This part closes the rear of a chain guard, so that no finger reaches the chain from behind. Measured from the gearbox shaft, the driven shaft lies 162 mm along and 103 mm up. The gearbox shaft is 15 mm across, with a key that reaches 9.5 mm from its axis and must pass through; the driven shaft is 20 mm. The guard's rim runs round both shafts at outer radii of 62 and 34 mm, joined by straight tangents. Two M6 screws, at 67, 33 and 112, 83 mm, clamp guard and back onto 20 mm round spacers. The chain's pins begin 8 mm in front of the spacers' ends. Someone may push on the guard with 150 N. Twelve are made each year.

All the features lie in one plane, so a flat laser-cut sheet does the job without a bend. I use 2 mm galvanised steel, which leaves 6 mm to the chain's pins and needs no paint.

The outline is that of the guard's rim, 62 and 34 mm in radius with tangents between, so the rim stands on metal all round.

The hole at the gearbox shaft is 22 mm: its 11 mm radius lets the key's corners pass with 1 mm to spare, and leaves 3.5 mm round the shaft. The driven shaft gets 24 mm, which leaves 2 mm. Both gaps are too narrow for a finger.

Two 6.6 mm holes take the screws. A push on the guard goes through the sheet into the spacers there, so it needs no ribs.

CAD program (OpenSCAD, mm):

```openscad
// Guard back.

$fn = 192;

GRID = 40;
LEG_PITCH = 910;
LEG_Z = 70;
LEG_LENGTH = 795;
RAIL_Z = LEG_Z + LEG_LENGTH;
AXIS_Z = RAIL_Z + GRID;
LOWER_SLOT_Z = AXIS_Z - GRID / 2;
DRIVE_X = 1005;
MOTOR_X = 843;
MOTOR_Z = 802;
GUARD_RS = [62, 34];
GUARD_BACK_T = 2;
GUARD_SCREWS = [for (p = [[LEG_PITCH, 835], [955, LOWER_SLOT_Z]]) p - [MOTOR_X, MOTOR_Z]];  // inside the loop of the chain
CLEARANCE_M6 = 6.6;

CHAIN_WHEELS = [[0, 0], [DRIVE_X - MOTOR_X, AXIS_Z - MOTOR_Z]];
SHAFT_HOLES = [22, 24];

module round_the_sprockets(radii) {
    hull()
        for (i = [0, 1])
            translate(CHAIN_WHEELS[i]) circle(r = radii[i]);
}

module shafts() {
    for (i = [0, 1])
        translate(CHAIN_WHEELS[i]) circle(d = SHAFT_HOLES[i]);
}

module screws() {
    for (p = GUARD_SCREWS)
        translate(p) circle(d = CLEARANCE_M6);
}

linear_extrude(GUARD_BACK_T)
    difference() {
        round_the_sprockets(GUARD_RS);
        shafts();
        screws();
    }
```
